This tyre gives a light pool cleaner its grip on wet tiles and plaster, and helps it over edges.

Requirements, from the wheel's axis and, along it, from the wheel's open face:

- The hub's rim has a radius of 79.2 mm and runs from 2 to 25.4 mm.
- On the rim stand 48 even ribs, 2.4 mm wide, out to a radius of 85.1 mm. They run from 2.6 to 25.4 mm.
- The tyre must go on by hand, without glue, and neither creep round nor walk off under 2 N·m.
- Running radius 98.5 mm; width 28 mm.
- Once a turn it should lift the wheel by at least 5 mm, to rock the cleaner over an edge.
- The tread must bend over grit and clear itself.
- Chlorinated water and sun, three seasons. 120,000 a year.

TPU is tough against abrasion, and soft enough to be stretched off a mould's core and onto the hub. For three seasons in water and sun it must be a polyether grade with a UV stabiliser, as polyester TPU hydrolyses. The inner radius is 84.3 mm, so the ribs hold it stretched by 0.8 mm. A lip on each side, 2.4 mm thick, closes down to 79.3 mm over the ribs' ends and keeps the tyre from walking off. To go on, the lips stretch by 7%.

Stretch alone might let it creep. Six pairs of keys inside therefore straddle six of the hub's ribs. With one key of each pair loaded, 2 N·m at a radius of 83 mm puts 4 N on each.

The band under the tread is 2.4 mm thick. Eighty fins, 11.8 mm high and tapering from 3 to 2 mm, bend over grit and let it fall out between them. One hump stands at a radius of 105 mm and lifts the wheel by up to 6.5 mm. It is a hollow arch with a 2.1 mm wall, so that it gives a little instead of knocking.

The model, in FreeCAD:

```python
"""Front tyre."""

import FreeCAD as App
import Part
from FreeCAD import Vector

ARC = "arc"  # marks a point of an outline that lies on an arc
TYRE_R = 98.5
TYRE_W, TREAD_R, TYRE_WALL, FINS = 28, 86.7, 2.4, 80
TYRE_KEYS = 6
HUMP_R = 105
RIM_R = 79.2
ORIGIN, Z = Vector(0, 0, 0), Vector(0, 0, 1)


def outline(points, z=0):
    """A closed face at height z. (u, v) is a corner, and (u, v, ARC) lies on an arc between its neighbours."""
    ring = [*points, points[0]]
    at = [Vector(p[0], p[1], z) for p in ring]
    edges = []
    for k, (a, b) in enumerate(zip(ring, ring[1:])):
        if ARC in b:
            edges.append(Part.Arc(at[k], at[k + 1], at[k + 2]).toShape())
        elif ARC not in a:
            edges.append(Part.LineSegment(at[k], at[k + 1]).toShape())
    return Part.Face(Part.Wire(edges))


def section(points):
    """A face of (radius, z) to revolve about z."""
    return Part.Face(Part.makePolygon([Vector(r, 0, z) for r, z in [*points, points[0]]]))


hump = True

step, tip_r, inner = 360 / FINS, 1, TREAD_R - TYRE_WALL
fin = outline([(inner + 1, -1.5), (TYRE_R - tip_r, -tip_r), (TYRE_R, 0, ARC), (TYRE_R - tip_r, tip_r), (inner + 1, 1.5)]).extrude(Vector(0, 0, TYRE_W))
fins = [fin.rotated(ORIGIN, Z, (k + 0.5) * step) for k in range(FINS)]

# the seam of the cylinder lies under a fin
tread = Part.makeCylinder(TREAD_R, TYRE_W).rotated(ORIGIN, Z, step / 2)
tyre = tread.multiFuse(fins).removeSplitter()

envelope = section([(RIM_R + 0.1, 0), (TREAD_R + 0.4, 0), (TYRE_R + 0.2, 2), (TYRE_R + 0.2, TYRE_W - 1.2), (TREAD_R + 0.4, TYRE_W), (RIM_R + 0.1, TYRE_W),
                    (RIM_R + 0.1, TYRE_W - TYRE_WALL), (inner, TYRE_W - TYRE_WALL), (inner, TYRE_WALL), (RIM_R + 0.1, TYRE_WALL)]).revolve(ORIGIN, Z, 360)
shoulders = [e for e in envelope.Edges if isinstance(e.Curve, Part.Circle) and abs(e.Curve.Radius - (TYRE_R + 0.2)) < 1e-4]
envelope = envelope.makeFillet(2.5, shoulders)
# the seam of the revolution lies inside a key and between two fins
tyre = tyre.common(envelope.rotated(ORIGIN, Z, 58.4))

extras = []
for k in range(TYRE_KEYS):
    for y in (2.3, -2.3):
        key = Part.makeBox(4, 2, TYRE_W - 2 * TYRE_WALL + 1, Vector(inner - 1.4 - 2, y - 1, TYRE_WALL - 0.5))
        extras.append(key.rotated(ORIGIN, Z, k * 360 / TYRE_KEYS))
if hump:
    foot, half = TYRE_R - 3, 5.1
    extras.append(outline([(foot, -half), (HUMP_R - half, -half), (HUMP_R, 0, ARC), (HUMP_R - half, half), (foot, half), (foot, half - 2.1), (HUMP_R - half, half - 2.1),
                           (HUMP_R - 2.1, 0, ARC), (HUMP_R - half, 2.1 - half), (foot, 2.1 - half)], 7).extrude(Vector(0, 0, TYRE_W - 8.5)))

result = tyre.multiFuse(extras).removeSplitter()
Part.show(result)
```
